- Holds a robot's outside tool lead to the wrist, between the wrist's bend and the tool's spin, so each motion has its own loop of lead.
- Datum: the tool axis and the front face of the spin reducer's flange.
- Reducer: flange 57 mm across, six M3 screws on a 50 mm circle, one of them at the very front. A 43 mm body stands out through the middle.
- A turning spacer, 68 mm across, begins 2.3 mm in front of the flange. Its mouth is hollow, 58 mm across and 5.2 mm deep, and the screws' heads stand in it.
- The lead is 13.2 mm thick and must be held with its inner side about 53 mm from the axis, on the wrist's far side, facing 35 degrees toward the front.
- At that radius the turning tool comes within 24 mm of the flange's front face.
- Load: the pull of two flexing loops, a few newtons, reversing all day.
- Dry indoor use.
- One a robot, 1,500 a year.

The reducer's six screws are already there, close to where the lead must be held. The bracket is a ring under their heads with one arm and a bent tab, so it needs no screws of its own.

- **Thickness:** 1.5 mm S235. It lies in the 2.3 mm gap and leaves 0.8 mm to the turning spacer.
- **Ring:** 43.5 mm inside, to pass the reducer's body, and 65 mm outside, so it stays within the spacer's edge.
- **Tab:** 10 mm wide, bent square toward the tool. It ends about 22 mm in front of the flange, inside the 24 mm allowed.
- **Tie slots:** two, each 1.6 mm wide and 6 mm apart, tilted by 10 degrees. A cable tie through them holds the lead flat on the tab.
- **Roots:** 3 mm radii where the arm leaves the ring and where it narrows to the tab, since the pull reverses constantly.

It is laser cut and bent once. Tumbling takes off the edges that could cut the tie, and the part is then blackened.

The part in build123d (millimetres):

```python
"""Lead bracket.

x = 0 is the tab's middle, and the tool axis stands at x = 29.5, y = 0.
The face at z = 1.5 lies on the reducer's flange, and the tool is toward -z.
"""

import math
from collections import namedtuple
from build123d import *

X = Vector(1, 0, 0)
Z = Vector(0, 0, 1)
LEAD_IN = 0.5
PITCH = {2.5: 0.45, 3: 0.5, 4: 0.7, 5: 0.8, 6: 1, 8: 1.25}  # ISO 261, coarse
TAP_DRILL = {2.5: 2.05, 3: 2.5, 4: 3.3, 5: 4.2, 6: 5, 8: 6.8}
CLEAR = {2.5: 2.9, 3: 3.4, 4: 4.5, 5: 5.5, 6: 6.6, 8: 9}  # ISO 273, medium
SUNK_HEAD = 2.24  # ISO 10642, in diameters
DRILL_POINT = math.tan(math.radians(20))
FLANK_MILL = 16
TENSION = 1.5  # half the distance between the centres of a slot's round ends


def axis_of(place):
    return Plane(place).z_dir


def polar(radius, angle):
    return radius * math.cos(math.radians(angle)), radius * math.sin(math.radians(angle))


def evenly(count, start=0):
    return tuple(start + 360 * k / count for k in range(count))


def bolt_circle(pcd, count, start=0):
    return [polar(pcd / 2, angle) for angle in evenly(count, start)]


def tangents(rounds, grow=0):
    """The straights (from, to) that join circles (u, v, r) anticlockwise; a negative r is a hollow corner."""
    straights = []
    for (u, v, r), (p, q, s) in zip(rounds, rounds[1:] + rounds[:1]):
        step = Vector(p - u, q - v)
        lean, along = (r - s) / step.length, step.normalized()
        out = along * lean + Vector(along.Y, -along.X) * math.sqrt(1 - lean * lean)
        straights.append((Vector(u, v) + out * (r + grow), Vector(p, q) + out * (s + grow)))
    return straights


def outline(rounds, grow=0):
    straights, edges = tangents(rounds, grow), []
    for (a, b), (c, _) in zip(straights, straights[1:] + straights[:1]):
        edges += [Edge.make_line(a, b), Edge.make_tangent_arc(b, b - a, c)]
    return Face(Wire(edges))


def slab(plane, rounds, start, end, grow=0):
    with BuildPart() as body:
        extrude(plane.offset(start) * outline(rounds, grow), end - start, dir=plane.z_dir)
    return body.part


def block(x0, x1, y0, y1, z0, z1):
    return Solid.make_box(x1 - x0, y1 - y0, z1 - z0, Plane((x0, y0, z0)))


def rod(place, d, start, end):
    return Solid.make_cylinder(d / 2, abs(end - start), Plane(place * Pos(0, 0, min(start, end))))


def turned(place, profile):
    """A half section (r, z) revolved about the z of place; a third figure rounds that corner."""
    plane = Plane(place)
    points = [plane.from_local_coords((r, 0, z)) for r, z, *_ in profile]
    half = Face(Wire.make_polygon(points))
    for point, corner in zip(points, profile):
        if len(corner) > 2:
            half = half.fillet_2d(corner[2], half.vertices().sort_by_distance(point)[:1])
    return Solid.revolve(half, 360, Axis(plane.origin, plane.z_dir))


def pilot_hole(cut):
    """Diameter and depth of the drill that goes first."""
    if cut.kind == "tap":
        return TAP_DRILL[cut.size], cut.depth + 3 * PITCH[cut.size]
    if cut.kind == "ream":
        return cut.size - (0.2 if cut.size <= 13 else 0.5), cut.depth + 1
    return (CLEAR[cut.size] if cut.kind == "sink" else cut.size), cut.depth


def cutter(cut):
    """What a machined feature takes away."""
    if cut.kind == "face":
        return slab(Plane(cut.at), cut.size, 0, cut.depth)
    if cut.kind == "flank":  # a wall so long in x and so high in z, cut from +y with the side of an end mill
        return slab(Plane(cut.at), [(side * cut.size / 2, FLANK_MILL / 2, FLANK_MILL / 2) for side in (-1, 1)], 0, cut.depth)
    if cut.kind == "track":  # a round-ended groove that runs so many degrees each way from x
        radius, width, sweep = cut.size
        with BuildPart() as track:
            with BuildSketch(Plane(cut.at)):
                SlotArc(Edge.make_circle(radius, start_angle=-sweep, end_angle=sweep), width)
            extrude(amount=cut.depth, dir=-axis_of(cut.at))
        return track.part
    r, floor = cut.size / 2, -cut.depth
    if cut.kind == "bore":
        return rod(cut.at, cut.size, floor, 0)
    if cut.kind == "slot":
        return slab(Plane(cut.at), [(-TENSION, 0, r), (TENSION, 0, r)], floor, 0)
    if cut.kind == "seat":
        return turned(cut.at, [(0, 0), (r + LEAD_IN, 0), (r, -LEAD_IN), (r, floor), (0, floor)])
    d, deep = pilot_hole(cut)
    mouth = {"drill": [(r, 0)],
             "tap": [(r, 0), (r, floor), (d / 2, floor)],
             "ream": [(r + 0.3, 0), (r, -0.3), (r, floor), (d / 2, floor)],
             "sink": [(SUNK_HEAD * r, 0), (d / 2, d / 2 - SUNK_HEAD * r)]}[cut.kind]
    return turned(cut.at, [(0, 0), *mouth, (d / 2, -deep), (0, -deep - DRILL_POINT * d / 2)])


def take(*solids):
    """Subtracts from the piece that is being built."""
    for solid in solids:
        add(solid, mode=Mode.SUBTRACT)


def machine(cuts):
    """Faces and bores one by one, then each kind of hole as a pattern."""
    small = ("drill", "sink", "tap", "ream")
    take(*[cutter(cut) for cut in cuts if cut.kind not in small])
    take(*filter(None, [[cutter(cut) for cut in cuts if cut.kind == kind] for kind in small]))


Reducer = namedtuple("Reducer", "form size ratio od flange pcd count screw body spigot depth out_z out_d out_pcd out_angles out_screw pin bore rated peak grams")
R6 = Reducer("motor-mount", 11, 50, 57, 5, 50, 6, 3, 43, 34, 7, 10, 36, 30, (75, 105, 165, 195, 255, 285), 3, (3, 10, 15, 22.5), 5, 3.5, 8.3, (110, 50, 20))
Sheet = namedtuple("Sheet", "t rim holes slots jig", defaults=[(), (), ()])


def flat_of(sheet):
    with BuildSketch() as flat:
        if len(sheet.rim) == 1:
            Circle(sheet.rim[0][2])
        else:
            add(outline(sheet.rim))
        for u, v, d in sheet.holes:
            with Locations((u, v)):
                Circle(d / 2, mode=Mode.SUBTRACT)
        for u, v, width, angle in sheet.slots:
            with Locations((u, v)):
                SlotCenterToCenter(2 * TENSION, width, rotation=angle, mode=Mode.SUBTRACT)
    return flat.sketch


def cut_sheet(sheet):
    with BuildPart() as plate:
        extrude(flat_of(sheet), sheet.t, dir=Z)
        machine(sheet.jig)
    return plate.part


def bend_allowance(sheet):
    return math.pi / 2 * 1.38 * sheet.t  # square bend, inner radius one thickness, k 0.38


LEAD_T, LEAD_HEEL, LEAD_TAB_HALF, LEAD_TAB_END, LEAD_TAB_TURN = 1.5, -41, 5, -63, -55
LEAD_RING_U, LEAD_RING_R = 29.5, 32.5
LEAD_TIE_V, LEAD_TILT = -57, 10
LEAD_ROOTS = [(LEAD_RING_U + u, v, -3) for u, v in (polar(LEAD_RING_R + 3.1, 180 - LEAD_TAB_TURN + side * 15) for side in (1, -1))]
LEAD_BRACKET = Sheet(LEAD_T, [(LEAD_TAB_HALF - 2, LEAD_TAB_END + 2, 2), (LEAD_TAB_HALF + 3, LEAD_HEEL + 0.5, -3), LEAD_ROOTS[0], (LEAD_RING_U, 0, LEAD_RING_R), LEAD_ROOTS[1],
                              (3 - LEAD_TAB_HALF, LEAD_HEEL + 0.5, 3), (2 - LEAD_TAB_HALF, LEAD_TAB_END + 2, 2)],
                     [(LEAD_RING_U, 0, R6.body + 0.5), *[(LEAD_RING_U + u, v, CLEAR[3]) for u, v in bolt_circle(R6.pcd, R6.count, 30 - LEAD_TAB_TURN)]],
                     [(u, LEAD_TIE_V + v, 1.6, LEAD_TILT) for u, v in bolt_circle(6, 2, 90 + LEAD_TILT)])
sheet = LEAD_BRACKET
heel = LEAD_HEEL
half = LEAD_TAB_HALF

t, toe = sheet.t, heel - bend_allowance(sheet)
hinge, blank = Axis((0, heel, -t), X), cut_sheet(sheet)
with BuildPart() as bracket:
    add(blank)
    take(block(-half - 1, half + 1, -100, heel, 0, t))
    with BuildSketch(Plane.XZ.offset(-heel)):
        Rectangle(2 * half, t, align=(Align.CENTER, Align.MIN))
    revolve(axis=hinge, revolution_arc=90)
    add((Pos(0, heel - toe) * (blank & block(-half - 1, half + 1, -100, toe, 0, t))).rotate(hinge, 90))

result = bracket.part
```
